At both ends of each of a servo motor's twelve stator teeth, the wire must turn round the core without touching steel, so 480,000 end pieces are needed a year. From the core's end face and the motor axis, the tooth is 5.8 mm wide between radii of 18.8 and 32.7 mm, with a shoe up to 8 mm wide from there in to 17.75 mm, a 2 mm hole at 34 mm and, at one end of the core, dimples 0.25 mm high on its face; slot insulation 0.2 mm thick stands 2 mm proud beside it; at that same end a circuit board of 71 mm diameter rests 9 mm above; and the rotor turns inside at a radius of 17.25 mm. It guides 36 turns of 0.85 mm wire, wound under tension in three layers that rise to about 6, 7.2 and 8.3 mm, with the start lead leaving at the yoke, and later sits in resin in a motor of insulation class B.

Winding tension and heat call for a stiff plastic, and the number for a mould: PBT with 30% glass, flame-retardant. The wire runs over a saddle whose top is a half round of 2.9 mm radius. Its straight foot is 5.8 mm wide and 2.2 mm high, so the slot insulation laps it on the outside.

An outer wall 9 mm high holds the turns at the yoke and carries the board, 0.7 mm above the highest wire. On the shoe a 1.05 mm guard, 7.5 mm high, stands above the first two layers. A groove in the outer wall lets the start lead step aside, out of the way of the upper layers.

The saddle is hollow underneath, which keeps its wall between 1.4 and 1.7 mm, but for 1.06 mm at the hollow's upper edges, and clears the dimples. A peg, 3 mm long, presses into the core and holds the piece until the wire does. A solid, square-ended one of 2.08 mm, 0.08 mm or 4% larger than its steel hole, would shave or crush at the rim. So the peg is 1.9 mm thick, with three ribs 0.3 mm wide that reach 2.08 mm: only they are crushed, by 0.04 mm each, and a 0.3 mm chamfer at the tip leads them in.

The model, in CadQuery:

```python
"""End insulator. Carries the tooth's outline on inside the liners' ends: the wire runs over its saddle, between the wall on the yoke and the guard on the shoe."""

import math
import cadquery as cq

SHRINK = 0.04
DRAFT_PLASTIC = 1
TOOTH_W = 5.8
SHOE_BACK = 18.8
YOKE_FLAT = 32.7
PEG_CIRCLE = 68
PEG_D = 2
PEG_L = 3
PEG_CORE_D, PEG_RIBS, PEG_RIB_W, PEG_TIP = 1.9, 3, 0.3, 0.3
LINER_T = 0.2
LINER_OVER = 2
INSULATOR_D, INSULATOR_W, INSULATOR_H, GUARD_T, GUARD_W, GUARD_H = 71, 17, 9, 1.05, 7.6, 7.5
SADDLE_WALL = 1.5
LEAD_GROOVE_W = 1.3
LEAD_JOG = 0.6
WIRE_PITCH = 0.95
WIRE_ROOM = WIRE_PITCH / 2


def u_shape(plane, width, length):
    """Round about the plane's origin, and straight from there along its x."""
    return (
        cq.Workplane(plane)
        .moveTo(length, -width / 2)
        .lineTo(0, -width / 2)
        .threePointArc((-width / 2, 0), (0, width / 2))
        .lineTo(length, width / 2)
        .close()
    )


def make_peg():
    """Only its ribs are larger than the core's hole, and crush there; the chamfer at the tip leads them in."""
    ribbed = (
        cq.Workplane("XY", origin=(0, 0, -PEG_L))
        .circle(PEG_CORE_D / 2)
        .extrude(PEG_L)
        .polarArray(PEG_D / 2, 0, 360, PEG_RIBS)
        .box(PEG_D, PEG_RIB_W, PEG_L, centered=(True, True, False))
    )
    return (
        cq.Workplane("XY", origin=(0, 0, -PEG_L))
        .circle(PEG_D / 2 + SHRINK)
        .extrude(PEG_L)
        .faces("<Z")
        .edges()
        .chamfer(PEG_TIP)
        .intersect(ribbed)
    )


straight = LINER_OVER + LINER_T
wall_end = math.sqrt((INSULATOR_D / 2) ** 2 - (INSULATOR_W / 2) ** 2)
wall = (
    cq.Workplane("XY")
    .moveTo(YOKE_FLAT, -INSULATOR_W / 2)
    .lineTo(wall_end, -INSULATOR_W / 2)
    .threePointArc((INSULATOR_D / 2, 0), (wall_end, INSULATOR_W / 2))
    .lineTo(YOKE_FLAT, INSULATOR_W / 2)
    .close()
    .extrude(INSULATOR_H, taper=DRAFT_PLASTIC)
)
lead_groove = (
    cq.Workplane("XY", origin=(YOKE_FLAT, -(TOOTH_W / 2 + LINER_T + WIRE_ROOM), LINER_OVER))
    .slot2D(2 * (LEAD_JOG - WIRE_ROOM) + LEAD_GROOVE_W, LEAD_GROOVE_W)
    .extrude(INSULATOR_H, taper=-DRAFT_PLASTIC)
)
saddle = u_shape(
    cq.Plane(origin=(SHOE_BACK - GUARD_T / 2, 0, straight), xDir=(0, 0, -1), normal=(1, 0, 0)),
    TOOTH_W,
    straight,
).extrude(YOKE_FLAT - SHOE_BACK + GUARD_T)
guard = (
    cq.Workplane("XY", origin=(SHOE_BACK - GUARD_T / 2, 0, 0))
    .rect(GUARD_T, GUARD_W)
    .extrude(GUARD_H, taper=DRAFT_PLASTIC)
)
# the hollow evens out the saddle's wall, and clears the last sheet's dimples
hollow = (
    cq.Workplane("XY", origin=((SHOE_BACK + YOKE_FLAT) / 2, 0, LINER_OVER + TOOTH_W / 2 - SADDLE_WALL))
    .slot2D(YOKE_FLAT - SHOE_BACK - SADDLE_WALL, TOOTH_W - 2 * SADDLE_WALL)
    .extrude(-INSULATOR_H, taper=-DRAFT_PLASTIC)
)
insulator = (
    wall.cut(lead_groove)
    .union(saddle)
    .union(guard)
    .cut(hollow)
    .union(make_peg().translate((PEG_CIRCLE / 2, 0, 0)))
)

result = insulator
```
